- Output shaft and planet cage of a servo gearbox; z from the output flange's face toward the motor.
- Customer's hub: 32 j6, shaft end at z = -65, key 10 × 8 × 40 starting 5 from the end, M12 end thread.
- Front bearing 40 bore, z = -4 to 19, clamped by an M35 × 1.5 nut (z = -13.5 to -4) onto a 0.5 shim.
- Rear bearing 75 bore, z = 52 to 68, fitted from the front.
- Three planets, 36.3 over the teeth, 29 from the axis; with washers they fill 23.8, centred on z = 39.5. Pins 10.23, pressed from the rear; a dummy pin leaves at the front.
- Sun 25.1 across, z = 28 to 51, enters from the rear.
- Input bearing 75 outside, z = 70 to 86, then a 0.5 shim and a 2.5 retaining ring.
- Cover bore 84, to z = 92.
- 330 N m; 6,700 N radial at z = -40; 3,350 N axial. Shaft end wiped down. 3,000 a year.

Shaft and cage are one forging, so 330 N m crosses no joint between them. Stainless 420 resists wipe-down and hardens for the journals. It is annealed for turning and milling, then hardened and ground.

The shaft is bent hardest at the thread relief, 32.7 across and 38 from the load: 74 MPa bending with 48 MPa shear, 112 MPa combined. Radii of 1.2 ease its corners.

Three windows, 41 wide and 24 long, admit the planets from the side and leave 0.2 of end play. Cheeks of 7.5 hold the pins at both ends. The 10.2 pin holes run through at full size, so the dummy can leave.

The cage is 74.6 across, just under the rear bearing's bore, so that bearing slides over it to a shoulder at z = 68. Behind, an 82 sleeve holds the input bearing with 3.5 of wall and turns 1 clear of the cover.

The part in FreeCAD (millimetres):

```python
"""Carrier. Output shaft and planet cage in one piece."""

import math
import FreeCAD as App
import Part
from FreeCAD import Vector

SHAFT_D, SHAFT_END_X = 32, -65
KEY_W = 10
KEY_L = 40
KEYWAY_W, KEYWAY_DEPTH, KEY_FROM_END = KEY_W - 0.02, 5, 5  # P9, the tight seat
END_THREAD, END_THREAD_L, END_DRILL_D, END_DRILL_L = 12, 28, 10.2, 37  # DIN 332 D M12
END_MOUTH_D, END_BORE_D, END_BORE_L = 18.1, 13, 9.5
EDGE = 0.5
FILLET, SHOULDER_R, SHAFT_R = 0.5, 0.8, 1.2  # radii
FRONT_BEARING = 40, 90, 23, 8.2, 12.7, 9  # 6308
REAR_BEARING = 75, 105, 16, 4.8, 8.7, 18  # 61915
INPUT_BEARING = 45, 75, 16, 4.8, 8.7, 13  # 6009
FRONT_BEARING_X, REAR_BEARING_X, INPUT_BEARING_X = -4, 52, 70
FRONT_SHOULDER_X = FRONT_BEARING_X + FRONT_BEARING[2]
REAR_SHOULDER_X = REAR_BEARING_X + REAR_BEARING[2]
SHIM_X = INPUT_BEARING_X + INPUT_BEARING[2]
PRESS = 0.01  # journals k5
FRONT_JOURNAL_D, REAR_JOURNAL_D = FRONT_BEARING[0] + PRESS, REAR_BEARING[0] + PRESS
INPUT_SEAT_D = INPUT_BEARING[1] + 0.01  # H6: the ring slides in by hand while the sun finds the planets, and keeps its clearance
SHIM_T = 0.5
CLIP_X = SHIM_X + SHIM_T
BORE_CLIP = 78, 2.65, 2.5, 6.6, 7.8, 3  # DIN 472 75 x 2.5
BORE_GROOVE_X = CLIP_X + BORE_CLIP[2] - BORE_CLIP[1], CLIP_X + BORE_CLIP[2]
PLANETS = 3
PIN_CIRCLE_R = 29
MESH_X = 39.5
PIN_D = 10.2
PIN_END_X = 59
NUT_THREAD = 35
THREAD_X = -14
RELIEF_D, RELIEF_X, RELIEF_ANGLE = 32.7, -6, 30  # DIN 76 B, with larger radii: the shaft bends most here
RELIEF_FLOOR_X = RELIEF_X + (NUT_THREAD - RELIEF_D) / 2 / math.tan(math.radians(RELIEF_ANGLE))
JOURNAL_X, JOURNAL_R, ABUTMENT_X = -2, 1, FRONT_SHOULDER_X + SHIM_T  # the radius centres the shim
ABUTMENT_D, DISC_X, DISC_D = 52, 20, 74.6
WINDOW_W, WINDOW_L, WINDOW_R, WINDOW_FLOOR = 41, 24, 5.5, 8
SUN_ROOM_D, SUN_ROOM_X, REAR_ROOM_D = 36, 27, 69
CARRIER_REAR_D, CARRIER_END_X = 82, 91
DRILL_POINT = 140


def contour(corners):
    """The closed outline as segments (start, end, centre of the arc or None), in radius and z."""
    points = [Vector(corner[0] / 2, 0, corner[1]) for corner in corners]
    eased = []
    for k, (point, corner) in enumerate(zip(points, corners)):
        size = corner[2] if len(corner) > 2 else 0
        back = (points[k - 1] - point).normalize()
        on = (points[(k + 1) % len(points)] - point).normalize()
        half_angle = back.getAngle(on) / 2
        leg = size if size >= 0 else -size / math.tan(half_angle)
        centre = point - (back + on).normalize() * (size / math.sin(half_angle)) if size < 0 else None
        eased.append((point + back * leg, point + on * leg, centre))
    segments = []
    for (start, end, centre), (following, _, _) in zip(eased, eased[1:] + eased[:1]):
        segments += [(a, b, c) for a, b, c in ((start, end, centre), (end, following, None)) if (a - b).Length > 1e-6]
    return segments


def half_section(corners):
    edges = []
    for start, end, centre in contour(corners):
        if centre is None:
            edges.append(Part.makeLine(start, end))
        else:
            middle = centre + ((start + end) * 0.5 - centre).normalize() * (start - centre).Length
            edges.append(Part.Arc(start, middle, end).toShape())
    return Part.Face(Part.Wire(edges))


def point_length(d):
    return d / 2 / math.tan(math.radians(DRILL_POINT / 2))


END_CONE_L = (END_MOUTH_D - END_BORE_D) / 2 / math.tan(math.radians(30))
CARRIER_OUTLINE = [
    (END_MOUTH_D, SHAFT_END_X), (SHAFT_D, SHAFT_END_X, -SHAFT_R), (SHAFT_D, THREAD_X, -FILLET), (NUT_THREAD, THREAD_X, 0.8),
    (NUT_THREAD, RELIEF_X), (RELIEF_D, RELIEF_FLOOR_X, -SHAFT_R), (RELIEF_D, JOURNAL_X, -SHAFT_R), (FRONT_JOURNAL_D, JOURNAL_X, EDGE),
    (FRONT_JOURNAL_D, ABUTMENT_X, -JOURNAL_R), (ABUTMENT_D, ABUTMENT_X), (ABUTMENT_D + 2, DISC_X),
    (DISC_D, DISC_X, EDGE), (DISC_D, REAR_BEARING_X - 0.5), (REAR_JOURNAL_D, REAR_BEARING_X + 0.5),
    (REAR_JOURNAL_D, REAR_SHOULDER_X, -SHOULDER_R), (CARRIER_REAR_D, REAR_SHOULDER_X), (CARRIER_REAR_D, CARRIER_END_X, EDGE),
    (INPUT_SEAT_D, CARRIER_END_X, EDGE), (INPUT_SEAT_D, BORE_GROOVE_X[1]), (BORE_CLIP[0], BORE_GROOVE_X[1]),
    (BORE_CLIP[0], BORE_GROOVE_X[0]), (INPUT_SEAT_D, BORE_GROOVE_X[0]), (INPUT_SEAT_D, INPUT_BEARING_X), (REAR_ROOM_D, INPUT_BEARING_X),
    (REAR_ROOM_D, PIN_END_X), (SUN_ROOM_D, PIN_END_X, EDGE), (SUN_ROOM_D, SUN_ROOM_X), (0, SUN_ROOM_X),
    (0, SHAFT_END_X + END_DRILL_L + point_length(END_DRILL_D)), (END_DRILL_D, SHAFT_END_X + END_DRILL_L),
    (END_DRILL_D, SHAFT_END_X + END_THREAD_L), (END_THREAD, SHAFT_END_X + END_THREAD_L), (END_THREAD, SHAFT_END_X + END_BORE_L),
    (END_BORE_D, SHAFT_END_X + END_BORE_L), (END_BORE_D, SHAFT_END_X + END_CONE_L)]
KEY_X = SHAFT_END_X + KEY_FROM_END + KEY_L / 2

carrier = half_section(CARRIER_OUTLINE).revolve(Vector(0, 0, 0), Vector(0, 0, 1), 360)

window = Part.makeBox(DISC_D / 2, WINDOW_W, WINDOW_L, Vector(WINDOW_FLOOR, -WINDOW_W / 2, MESH_X - WINDOW_L / 2))
window = window.makeFillet(WINDOW_R, [e for e in window.Edges if e.BoundBox.XLength > 1])
for k in range(PLANETS):
    carrier = carrier.cut(window.rotated(Vector(0, 0, 0), Vector(0, 0, 1), k * 360 / PLANETS))

# The pins' seats run through at full size, so that the dummy pin leaves at the front.
seat = Part.makeCylinder(PIN_D / 2, PIN_END_X - FRONT_SHOULDER_X, Vector(PIN_CIRCLE_R, 0, FRONT_SHOULDER_X))
for k in range(PLANETS):
    carrier = carrier.cut(seat.rotated(Vector(0, 0, 0), Vector(0, 0, 1), k * 360 / PLANETS))

floor = SHAFT_D / 2 - KEYWAY_DEPTH
r = KEYWAY_W / 2
low, high = KEY_X - KEY_L / 2 + r, KEY_X + KEY_L / 2 - r
slot = Part.Wire([
    Part.makeLine(Vector(floor, -r, high), Vector(floor, -r, low)),
    Part.Arc(Vector(floor, -r, low), Vector(floor, 0, low - r), Vector(floor, r, low)).toShape(),
    Part.makeLine(Vector(floor, r, low), Vector(floor, r, high)),
    Part.Arc(Vector(floor, r, high), Vector(floor, 0, high + r), Vector(floor, -r, high)).toShape(),
])
carrier = carrier.cut(Part.Face(slot).extrude(Vector(KEYWAY_DEPTH + 1, 0, 0)))

result = carrier
Part.show(result)
```
